Leads to a robot's wrist run through the middle of a hollow reducer, whose input turns at up to 2,300 rpm round them. They need a guard that turns with the slow output shaft, for 400 robots a year. Measured back from a face inside that shaft, the fast input and its pulley reach 97 mm and have a 36 mm bore. The heads of six M4 screws stand on the pulley's face and spin with it: they begin 19 mm from the axis and reach 101 mm back. The shaft locates the guard in a 34 mm bore, 10 mm long, and has three M3 threads on a 42 mm circle in the face; the heads of other screws begin 31.7 mm from the axis. The leads' plug, 25 mm across, must pass through, and then sits with its near end 118 mm back. The leads twist by half a turn each way.

The plug needs 25 mm and the fast bore allows 36. A tube of 34 mm outside and 30 mm bore fits between them, with 1 mm of air all round to the spinning parts and 2 mm of wall. It carries only the leads, so it is turned from 6061 aluminium.

It reaches 105 mm back, 8 mm past the pulley's face, so no lead can touch the spinning bore. At 100 mm it would cover the bore too, but the pulley's screw heads would reach 1 mm past the tube's mouth, where a slack lead could rub on them. At 105 mm the mouth lies 4 mm past the heads and 13 mm short of the plug. The first 10 mm fit closely in the shaft's bore and hold it straight.

A flange 50 mm across and 3 mm thick takes the three M3 screws and stays 6.7 mm clear of the neighbouring screw heads. Both mouths are chamfered inside, the front one by 1 mm, because the leads twist against them.

CAD program (build123d, mm):

```python
"""J4 guard tube."""

import math
from typing import NamedTuple
from build123d import *

ZERO_PIN = 6  # at each joint's zero, a gauge pin passes through one link into the next
LEAD = 0.5  # lead-in chamfer
FIT = 0.04
PRESS = 0.02  # interference of dowels and of the bearings' inner rings, on seats that are reamed or ground
PITCH = {3: 0.5, 4: 0.7, 5: 0.8, 6: 1, 8: 1.25, 10: 1.5, 12: 1.75}
CLEAR = {3: 3.4, 4: 4.5, 5: 5.5, 6: 6.6, 8: 9, 10: 11, 12: 13.5, 16: 18}
SINK = {3: 6.5, 4: 8, 5: 10, 6: 11}  # counterbores


class Wave(NamedTuple):
    od: float
    flange: float
    pcd: float
    screw: int
    body: float
    depth: float
    out: float
    out_z: float
    out_pcd: float
    out_count: int
    out_screw: int
    end: float
    end_z: float
    end_pcd: float
    end_screw: int
    shaft: float
    bore: float


J4_UNIT = Wave(142, 11, 132, 5, 115, 32.5, 97, 25, 72, 12, 5, 54, 39.5, 45, 4, 44, 36)  # size 32, hollow; its own bearing carries the forearm's 250 N m, of 580 allowed
J4_SEAL = (100, 120, 12)
SMALL_PIN = (4, 12)
J4_SEAT = 135
J4_ZERO_X = 187
SHAFT_WALL = 10
SHAFT_T = 10
SLEEVE = (34, 30, 50, 3, 42, 105)  # J4 guard tube: outside, bore, flange, its thickness, screw circle, length
TUBE_X = 208
TUBE_PCD = (123, 117)


def circle_of(pcd, count, start=0, at=(0, 0)):
    return [(at[0] + pcd / 2 * math.cos(a), at[1] + pcd / 2 * math.sin(a)) for k in range(count) for a in [math.radians(start + 360 * k / count)]]


def output_screws(u):
    """The screws in a reducer's output; its dowel lies between two of them, on +x."""
    return circle_of(u.out_pcd, u.out_count, 180 / u.out_count)


def eased(points):
    """A polygon's corners, with those that carry a third number chamfered by it."""
    out = []
    for before, p, after in zip(points[-1:] + points[:-1], points, points[1:] + points[:1]):
        out += [tuple(p[i] + (q[i] - p[i]) * p[2] / math.dist(p[:2], q[:2]) for i in (0, 1)) for q in (before, after)] if len(p) > 2 else [p]
    return out


def section(points, plane=Plane.XY):
    """Half a section (radius, height), to revolve about the plane's normal."""
    return plane * Face(Wire.make_polygon([(r, 0, z) for r, z in eased(points)]))


def round_body(points, plane=Plane.XY):
    return Solid.revolve(section(points, plane), 360, Axis(plane.origin, plane.z_dir))


def facing(way, at, centre=(0, 0)):
    """A plane that looks along +X, -Z and so on, at that coordinate. Its x and y are the other two axes in order; y turns round where the hand demands it."""
    k = "XYZ".index(way[1])
    origin, normal = [*centre[:k], at, *centre[k:]], [0, 0, 0]
    normal[k] = 1 if way[0] == "+" else -1
    return Plane(origin, x_dir=(0, 1, 0) if k == 0 else (1, 0, 0), z_dir=normal)


class Holes(NamedTuple):
    """A pattern of holes under a face; tapped if it has a pitch."""
    face: Plane
    points: list
    d: float
    depth: float
    pitch: float = 0
    through: bool = False
    sink: tuple = ()  # counterbore: diameter, how far it reaches above the face
    on: float = 0  # depth of a drill that runs on into a chamber or a cross hole
    reamed: bool = False

    @property
    def core(self):
        return round(self.d - self.pitch + 0.01, 1) if self.pitch else self.d

    @property
    def drilled(self):
        return self.on or self.depth + (0 if self.through else 3 * self.pitch)

    def places(self, lift=0):
        return [self.face.location * Pos(x, y, lift) for x, y in self.points]


def tapped(face, points, m, depth, through=False, pitch=0, on=0):
    return Holes(face, points, m, depth, pitch or PITCH[m], through, on=on)


def clear(face, points, m, depth, sunk=0):
    return Holes(face, points, CLEAR[m], depth, 0, True, (SINK[m], sunk) if sunk else ())


def doweled(face, pcd, d, depth, angle=0):
    return Holes(face, circle_of(pcd, 1, angle), d, depth, through=True, reamed=True)


def gauged(face, at, depth, through=False):
    return Holes(face, [at], ZERO_PIN, depth, through=through, reamed=True)


def drill(*patterns):
    """Cuts the patterns into the part that is being built."""
    tools = []
    for h in patterns:
        r, core, top = h.d / 2, h.core / 2, h.sink[1] if h.sink else 1.5
        mouth = [(0, top), (h.sink[0] / 2, top), (h.sink[0] / 2, 0), (r, 0)] if h.sink else [(0, top), (r, top)]
        under = [(core, -h.depth), (core, -h.drilled)] if h.drilled > h.depth else []
        tool = round_body(mouth + [(r, -h.depth)] + under + [(0, -h.drilled - (0 if h.through else 0.6 * core))])
        tools += [tool.moved(place) for place in h.places()]
    add(tools, mode=Mode.SUBTRACT)


J4_OUT = J4_SEAT + J4_UNIT.out_z
SHAFT_L = TUBE_X - J4_OUT
SHAFT_HOLES = {
    "output": clear(facing("+Z", SHAFT_WALL), output_screws(J4_UNIT), J4_UNIT.out_screw, SHAFT_WALL),
    "output pin": doweled(facing("+Z", SHAFT_WALL), J4_UNIT.out_pcd, SMALL_PIN[0] - PRESS, SHAFT_WALL),
    "guard": tapped(facing("+Z", SHAFT_WALL), circle_of(SLEEVE[4], 3, 15), 3, SHAFT_WALL, True),
    "tube": tapped(facing("+Z", SHAFT_L), circle_of(TUBE_PCD[0], 12, 15), 5, SHAFT_T, True),
    "pin": doweled(facing("+Z", SHAFT_L), TUBE_PCD[0], SMALL_PIN[0] - PRESS, SHAFT_T),
    "zero": gauged(facing("-X", -J4_SEAL[0] / 2, (0, J4_ZERO_X - J4_OUT)), (0, 0), 5),
}
SLEEVE_SECTION = [(SLEEVE[1] / 2, -SLEEVE[5], LEAD), ((SLEEVE[0] - FIT) / 2, -SLEEVE[5], LEAD), ((SLEEVE[0] - FIT) / 2, 0), (SLEEVE[2] / 2, 0, 0.3), (SLEEVE[2] / 2, SLEEVE[3], 0.3), (SLEEVE[1] / 2, SLEEVE[3], 1)]
SLEEVE_HOLES = {"fixing": clear(facing("+Z", SLEEVE[3]), SHAFT_HOLES["guard"].points, 3, SLEEVE[3])}
profile = SLEEVE_SECTION
holes = SLEEVE_HOLES

with BuildPart() as part:
    revolve(section(profile), Axis.Z)
    if holes:
        drill(*holes.values())

result = part.part
```
